Background: a hobby servo moves its load through wire rods hooked into a horn on the shaft.

- Shaft: 25-tooth spline, 3.7 mm long, 5.9 mm over the tips and 5.3 mm at the roots at its lower end, from where it tapers by 0.6 degrees a side toward the top. z = 0 is its top end.
- A 2.6 mm screw with a head up to 5 mm across goes into the shaft's end. Users fit it themselves; until then the horn must stay on by itself, yet go on by hand.
- Rods: 1.2 mm wire, hooked about 8 mm from the axis and never nearer than 7.3, at several angles to choose from. Pull up to 81 N, torque 0.59 N m.
- The servo's collar, 13 mm across, ends at z -4.4.
- Horn and servo pass together through a frame opening whose nearest edges are 10.3 mm from the axis. Top no higher than z 5.
- 300,000 a year.

The frame opening limits the radius, and a round disc uses all of it: 20.4 mm across, with 0.1 mm free each side. It is moulded in unfilled nylon, tough enough for knocks and elastic enough to be pushed over the spline, on which it is 0.02 mm tight.

Twelve holes of 1.3 mm lie in four rows of three. The outer ones are 8.1 mm from the axis, with about 1.4 mm of plastic to the rim; the middle ones are at 7.3 mm. An 81 N pull on the 2.5 mm thick disc presses the wire on the hole with 81 / (1.2 x 2.5) = 27 MPa.

The hub, 8.8 mm across, reaches down over the full 3.7 mm of spline and stays 0.7 mm above the collar. A web 0.8 mm thick lies on the shaft's end, and the screw clamps it there. The head sits in a recess with a raised ring round it. The spline has the same 0.6 degrees of draft as the shaft's, so it leaves its core and tightens as it goes on.

The part in build123d (millimetres):

```python
"""Horn. Heights are measured from the servo's bottom face: the shaft's top end, z = 0 in the brief, is at z = 42.4 here."""

import math
from build123d import *

DRAFT = 0.5
BLEND = 0.4
SHAFT_TOP = 42.4
SPLINE_TEETH, SPLINE_D, SPLINE_ROOT_D, SPLINE_Z = 25, 5.9, 5.3, 38.7  # 25T servo spline
HORN_D, HORN_Z, HORN_EDGE_R, HORN_ANGLE = 20.4, (42.4, 44.9), 0.4, 56.5
HORN_ROW, HORN_PITCH, HORN_HOLE_D, HORN_HOLE_R = 7.3, 3.5, 1.3, 0.15
RING_D, RING_HIGH, RECESS_D, RECESS_Z, HORN_BORE = 7.8, 0.5, 6.3, 43.2, 3.2
RING_RIBS, RING_RIB_R, RING_RIB_THICK = 8, 4.5, 0.5
HUB_D, HUB_Z, SPLINE_PRESS, SPLINE_DRAFT = 8.8, SPLINE_Z, 0.02, 0.6
BOTTOM = (Align.CENTER, Align.CENTER, Align.MIN)


def post(at, z0, z1, d0, d1=None, mode=Mode.ADD):
    """A round boss or hole on the upright through at: d0 across at z0, d1 at z1."""
    with Locations((*at, min(z0, z1))):
        if d1 is None:
            Cylinder(d0 / 2, abs(z1 - z0), align=BOTTOM, mode=mode)
        else:
            low, high = (d0, d1) if z0 < z1 else (d1, d0)
            Cone(low / 2, high / 2, abs(z1 - z0), align=BOTTOM, mode=mode)


def prism(plan, high, angle=DRAFT):
    """A flat plan extruded up (or down) by high; its walls lean in by angle, or out if that is negative."""
    with BuildPart() as block:
        extrude(plan, high, dir=(0, 0, 1))
        walls = block.faces().filter_by(lambda f: abs(f.normal_at().Z) < 0.5)
        draft(walls, Plane(plan.faces()[0].center(), z_dir=(0, 0, high)), angle)
    return block.part


def rings(builder, *places):
    """The circular edges at the given (height, diameter) places."""
    return builder.edges().filter_by(GeomType.CIRCLE).filter_by(lambda e: any(abs(e.arc_center.Z - z) < 0.01 and abs(2 * e.radius - d) < 0.3 for z, d in places))


def polar(r, a):
    return (r * math.cos(a), r * math.sin(a))


def spline(z, under=0.0, turn=0.0):
    """The 25T servo spline at height z, smaller on its diameters by under."""
    step = 2 * math.pi / SPLINE_TEETH
    corners = [(SPLINE_ROOT_D, -0.38), (SPLINE_D, -0.12), (SPLINE_D, 0.12), (SPLINE_ROOT_D, 0.38)]
    with BuildSketch(Plane.XY.offset(z)) as section:
        Polygon(*[polar((d - under) / 2, math.radians(turn) + (k + part) * step) for k in range(SPLINE_TEETH) for d, part in corners], align=None)
    return section.sketch


low, high = HORN_Z
with BuildPart() as ring:
    post((0, 0), high - RING_HIGH, high + RING_HIGH, RING_D + 0.6, RING_D - 0.2)
    fillet(ring.edges().group_by(Axis.Z)[-1], 0.2)
with BuildPart() as rib:
    with BuildSketch(Plane.XZ):
        Polygon((RECESS_D / 2, high), (RING_RIB_R, high), (RING_RIB_R - 0.1, high + 0.2), (RING_D / 2 - 0.4, high + RING_HIGH - 0.03), (RECESS_D / 2, high + RING_HIGH - 0.03), align=None)
    extrude(amount=RING_RIB_THICK / 2, both=True)
with BuildPart() as horn:
    post((0, 0), low, high, HORN_D, HORN_D - 0.1)
    fillet(horn.edges().group_by(Axis.Z)[-1], HORN_EDGE_R)
    add(ring.part)
    with PolarLocations(0, RING_RIBS):
        add(rib.part)
    post((0, 0), RECESS_Z, high + RING_HIGH, RECESS_D - 0.1, RECESS_D + 0.1, Mode.SUBTRACT)
    # four rows of three linkage holes
    with BuildSketch(Plane.XY.offset(low)):
        with PolarLocations(HORN_ROW, 4):
            with GridLocations(0, HORN_PITCH, 1, 3):
                Circle(HORN_HOLE_D / 2)
    extrude(amount=high - low, mode=Mode.SUBTRACT)
    fillet(rings(horn, (high, HORN_HOLE_D)), HORN_HOLE_R)
    # hub with the 25T servo spline
    post((0, 0), HUB_Z, low, HUB_D - 0.2, HUB_D)
    fillet(rings(horn, (low, HUB_D), (RECESS_Z, RECESS_D)), BLEND)
    add(prism(spline(SPLINE_Z, SPLINE_PRESS, -HORN_ANGLE), SHAFT_TOP - SPLINE_Z, SPLINE_DRAFT), mode=Mode.SUBTRACT)
    post((0, 0), HUB_Z, HUB_Z + 0.5, SPLINE_D + 0.2, SPLINE_ROOT_D - 0.2, Mode.SUBTRACT)
    post((0, 0), SHAFT_TOP, RECESS_Z, HORN_BORE, mode=Mode.SUBTRACT)
    fillet(rings(horn, (RECESS_Z, HORN_BORE)), HORN_HOLE_R)

result = horn.part
```
